This half housing carries the gears and leg drive of a walking toy, 100,000 a year, indoors. Places are mm behind and above the crankshaft axis, depths are from the parting plane: an 8 mm crank hub turns at (0, 0) from depth 9; 2 mm gear pins end at depth 12.5 at (8, -9.6), (14.8, -17.6) and (25.3, -17.6), their gears reaching depths 6.9, 9.6 and 9.8; a fixed 4 mm axle stands at (60, -4); a slotted leg carrier slides on a pin at (0, -20), depths 20.7 to 23, slot 4.8 wide, kept on by a 2.3 mm screw and an 8 mm washer at the pin's end; and a motor 20.1 across, 15.1 over its flats, lies on the parting plane at height -17.6 with its face at 38.8. The other half sends 2.3 mm screws in at (-4.8, -14), (33.7, -24.8) and (50.5, -2.3), the torso has 3.1 mm bores at (20, -25), (25.5, 0) and (42, -3), and a circuit board at height 6 has a screw hole at 63, depth 6; the hub bears 250 N, the carrier's pin 50 N sideways, and two pairs of leads pass outside.

One moulding can hold all these axes in a fixed relation, so the half is injection moulded in ABS with 1.6 mm walls, drawn square to the parting; only the hole for the board's screw needs a side core. The acetal hub runs greased in a plain 8.15 mm bore; 250 N on about 2.4 mm of length is 13 MPa.

Posts rise inside to just short of each gear and set its end play. The gear pins end beyond the 11.9 mm wall, so small bumps outside close their holes.

The carrier's pin is the weak point, standing about 10 mm clear of the wall. Its post is 6.8 mm thick at the root: 50 N x 10 mm over 31 mm³ is 16 MPa. A gusset along the direction of the load stiffens it.

Ribs grip the motor by its flats, so that it can't turn. Three 3 mm pegs locate the torso, bosses take the closing screws, and pairs of small blades outside keep the leads in place.

The part in build123d (millimetres):

```python
"""Left gearbox. x runs backward, y upward and z outward from the parting plane; the crankshaft's axis is at (0, 70), so heights here are 70 mm more than in the brief."""

from math import cos, radians, sin, tan
from build123d import *

X, Y, Z = Vector(1, 0, 0), Vector(0, 1, 0), Vector(0, 0, 1)
LEFT, RIGHT = 1, -1


def toward(start, length, angle):
    return start[0] + length * cos(radians(angle)), start[1] + length * sin(radians(angle))


THIN = 1.6
RIB = 1.4
DRAFT, PLAY, SEAM = 0.7, 0.1, 0.05  # degrees; room a side in a fit; gap between the gear that reaches depth 9.8 and its post
SCREW_D, PILOT_D, CLEAR_D, BOSS_D, WELL_D, POST_D = 2.3, 1.95, 2.6, 5, 5.2, 7.6  # thread-forming screws and their bosses
WELL_FLOOR, NEST = 1.4, 1  # under a screw's head; how far a boss enters its post
HEAD_AT = (0, -28, 118)
NECK_LEAN = 40
CRANK = (0, 70)
HIP = (60, 66)
GUIDE = 20
PIN_D = 4.6
MODULE = 0.5
GEAR_PLAY = 0.15
PINION_TEETH = 10
WHEEL_TEETH = 32
OUTPUT_TEETH = 40
TRAIN_SLOPE = -50
GEAR_STEP = 2.7
GEAR_PIN_D = 2
GEAR_PIN = (-7.5, 12.5)
AXLE_D = 4
WHEEL = (4.6, 6.9)
PINION = (-0.2, 4.6)
CROWN_END = 9.8
BOX_HALF, BOX_NOSE = 11.9, 12.8
BOX_OUTLINE = ((-8.5, 62), (-8.5, 52), (-3, 44.5), (8, 41.3), (65.5, 41.3), (65.5, 71.5), (28, 71.5), (25, 76), (4, 81.5))
BOX_SCREWS, CHEST_PEGS, RUMP_PEGS, PEG_D, PEG_L = ((-4.8, 56), (33.7, 45.2), (50.5, 67.7)), ((20, 45), (25.5, 70)), ((42, 67),), 3, 3.5
MOTOR_Y = 38.8
MOTOR_FLATS = 15.1
MOTOR_L = 25
MOTOR_BOSS_D = 6.1
CRANK_HUB = 9
CRANK_HUB_D = 8
LINK = (12.3, 14.8)
CARRIER = (20.7, 23)
LINK_PIVOT_Z = -72
WIRE_LUGS, LUG_H = {LEFT: ((0, 56.5, 0), (30, 60, 45), (39, 53, 90)), RIGHT: ((29, 57, 50),)}, 3.6  # x, y and turn; they keep the leads out of the leg drive
MAIN_BOARD_AT = (-5.5, 49.5, 76)
BOARD_SCREWS = ((6, 63), (-7, 43.5))
WIRE_D = 1
THIRD = toward(CRANK, MODULE * (OUTPUT_TEETH + PINION_TEETH) / 2, TRAIN_SLOPE)
SECOND = toward(THIRD, MODULE * (WHEEL_TEETH + PINION_TEETH) / 2, TRAIN_SLOPE)
CROWN = toward(SECOND, MODULE * (WHEEL_TEETH + PINION_TEETH) / 2, 0)
GUIDE_PIN = toward(CRANK, GUIDE, -90)
LINK_PIVOT = toward(HEAD_AT[1:], LINK_PIVOT_Z, 90 + NECK_LEAN)
SLOPE = tan(radians(DRAFT))


def turned(at, way, *profile):
    """A round feature about the line through at; the profile is (diameter, distance along way)."""
    plane, corners = Plane(at, z_dir=way), [(0, profile[0][1]), *profile, (0, profile[-1][1])]
    outline = Wire.make_polygon([plane.from_local_coords((d / 2 * cos(1), d / 2 * sin(1), h)) for d, h in corners])
    return Solid.revolve(Face(outline), 360, Axis(at, way))


def post(at, way, d, start, end):
    """A drafted round post, d across at start and growing toward end."""
    return turned(at, way, (d, start), (d + 2 * SLOPE * abs(end - start), end))


def rib(plane, across, along, start, end):
    """A drafted rib along the plane's x, growing from start toward end: across and along are its limits in y and z at start."""
    grow = SLOPE * abs(end - start)
    ends = [Wire.make_polygon([plane.from_local_coords((x, y, z)) for y, z in ((across[0] - g, along[0] - g), (across[1] + g, along[0] - g), (across[1] + g, along[1] + g), (across[0] - g, along[1] + g))]) for x, g in ((start, 0), (end, grow))]
    return Solid.make_loft(ends, ruled=True)


def fin(x, y, start, end, on=Plane.XY):
    """A drafted rib along z: x and y are its limits at start."""
    return on.location * rib(Plane((0, 0, 0), Z, Y), x, y, start, end)


def boss(at, way, length=40, d=BOSS_D):
    """The boss that a screw enters along way; at is the middle of its end."""
    return post(at, way, d, 0, length)


def pilot(at, way, depth):
    return turned(at, way, (SCREW_D + 0.1, -0.5), (SCREW_D + 0.1, 0), (PILOT_D, 0.4), (PILOT_D - 2 * SLOPE * (depth - 0.4), depth))


def well_post(at, way, length=50):
    """The hollow post that meets a boss and takes its end."""
    return post(at, way, POST_D, NEST, -length)


def well(at, way, length=60, boss_d=BOSS_D, hole=CLEAR_D):
    nest = boss_d + 2 * PLAY
    return turned(at, way, (nest + 0.4, NEST + 0.2), (nest, NEST - 0.3), (nest, 0), (hole, 0), (hole, -WELL_FLOOR), (WELL_D, -WELL_FLOOR), (WELL_D + 2 * SLOPE * length, -length))


def bore(d, start, end, at=(0, 0), wider=None):
    """A hole with a lead-in at its start. wider: the end, "start" or "end", toward which it is drafted."""
    way = 1 if end > start else -1
    first, last = (d + 2 * SLOPE * abs(end - start) * (wider == name) for name in ("start", "end"))
    return turned((*at, 0), Z, (first + 0.6, start - 0.01 * way), (first, start + 0.3 * way), (last, end))


def gearbox_room(inset):
    with BuildPart() as room:
        with BuildSketch():
            Polygon(*BOX_OUTLINE, align=None)
            with Locations(CRANK):
                Circle(BOX_NOSE)
            fillet(vertices().filter_by(lambda v: abs(v.Y - CRANK[1]) > PLAY), 2.5)
            if inset:
                offset(amount=-inset, kind=Kind.ARC)
        extrude(amount=BOX_HALF - inset, taper=DRAFT)
    return room.part


def gear_bosses(side):
    """Where each gear's pin stands, and the face that its gear runs against."""
    return zip((THIRD, SECOND, CROWN), (WHEEL[1] + 0.2, WHEEL[1] + GEAR_STEP + 0.2, CROWN_END + SEAM) if side == LEFT else (0.2 - PINION[0], 0.2 - PINION[0] - GEAR_STEP, 1.2))


def board_pilot(side):
    x, y = BOARD_SCREWS[side == RIGHT]
    return (y, MAIN_BOARD_AT[2], abs(x)), -Y


def terminal_slot(grow=0.0):
    return fin((MOTOR_Y + MOTOR_L - 1, 90), (CROWN[1] - 1.6 - grow, CROWN[1] + 1.6 + grow), 8 + grow, -1)


def wire_lug(y, z, turn):
    return [fin((-1.5, 1.5), (v - 0.6, v + 0.6), BOX_HALF + LUG_H, BOX_HALF - 1, Plane((y, z, 0), X.rotate(Axis.Z, turn), Z)) for v in (-WIRE_D - 0.2, WIRE_D + 0.2)]


side = LEFT

inner, level, flats = BOX_HALF - THIN + 0.2, CROWN[1], MOTOR_FLATS / 2 + PLAY
screws, upright = [(*p, -side * NEST) for p in BOX_SCREWS], Plane((0, 0, 0), Z, -X)
with BuildPart() as half:
    add(gearbox_room(0))
    add(gearbox_room(THIN), mode=Mode.SUBTRACT)
    add([boss(at, Z, inner + NEST) if side == LEFT else well_post(at, -Z, inner - NEST) for at in screws])
    add([post((*p, 0), Z, 3.7, face, inner) for p, face in gear_bosses(side)] + [post((*CRANK, 0), Z, CRANK_HUB_D + 3, CRANK_HUB + 0.2, inner), post((*HIP, 0), Z, 8.2, 6, inner)])
    add([fin((MOTOR_Y - RIB - 0.15, MOTOR_Y - 0.15), (42.5, level + 8), 0, inner), fin((MOTOR_Y + 3, MOTOR_Y + 16), (level + flats, level + flats + RIB), 0, inner)])
    add([fin((y, y + RIB), (42.5, level - flats), 0, inner) for y in (MOTOR_Y + 4, MOTOR_Y + 15)])
    add([rib(upright, (71, MAIN_BOARD_AT[2] - BOX_HALF * SLOPE), (-y - 2, -y + 2), BOX_HALF, 0) for _, y in BOARD_SCREWS])
    add([turned((*p, 0), Z, (PEG_D + 0.03, inner), (PEG_D - PLAY, BOX_HALF + PEG_L - 0.4), (PEG_D - 0.8, BOX_HALF + PEG_L)) for p in CHEST_PEGS + RUMP_PEGS])
    add(turned((*GUIDE_PIN, 0), Z, (6.8, inner), (6.5, CARRIER[0] - 2 * PLAY), (PIN_D, CARRIER[0] - 2 * PLAY), (PIN_D, CARRIER[1]), (PIN_D - 0.4, CARRIER[1] + 0.2)))
    add(Solid.make_loft([Wire.make_rect(long, thick, Plane((x, GUIDE_PIN[1], z))) for x, z, long, thick in ((2, inner, 15, 1.8), (0, CARRIER[0] - 1, 5, RIB))], ruled=True))  # the guide post's gusset
    add([blade for lug in WIRE_LUGS[side] for blade in wire_lug(*lug)])
    if side == LEFT:
        add([turned((*p, 0), Z, (5, inner), (4.4, GEAR_PIN[1] + 1.3)) for p, _ in gear_bosses(side)])
    else:
        add(turned((*LINK_PIVOT, 0), Z, (7.1, inner), (7, LINK[0] - PLAY), (PIN_D, LINK[0] - PLAY), (PIN_D, LINK[1]), (PIN_D - 0.4, LINK[1] + 0.2)))
        add(pilot((*LINK_PIVOT, LINK[1] + 0.2), -Z, 8), mode=Mode.SUBTRACT)
    add([pilot(at, Z, inner) if side == LEFT else well(at, -Z, 20) for at in screws], mode=Mode.SUBTRACT)
    add([bore(GEAR_PIN_D, face, abs(GEAR_PIN[side == LEFT]) + 2 * PLAY, p, "start") for p, face in gear_bosses(side)], mode=Mode.SUBTRACT)
    add([bore(CRANK_HUB_D + GEAR_PLAY, BOX_HALF, 5, CRANK), bore(AXLE_D, BOX_HALF, 5, HIP, "end"), pilot((*GUIDE_PIN, CARRIER[1] + 0.2), -Z, 15), pilot(*board_pilot(side), 5.4)], mode=Mode.SUBTRACT)
    add([turned((0, level, 0), X, (MOTOR_BOSS_D + PLAY, MOTOR_Y - 3), (MOTOR_BOSS_D + PLAY, 70)), terminal_slot()], mode=Mode.SUBTRACT)

result = half.part
```
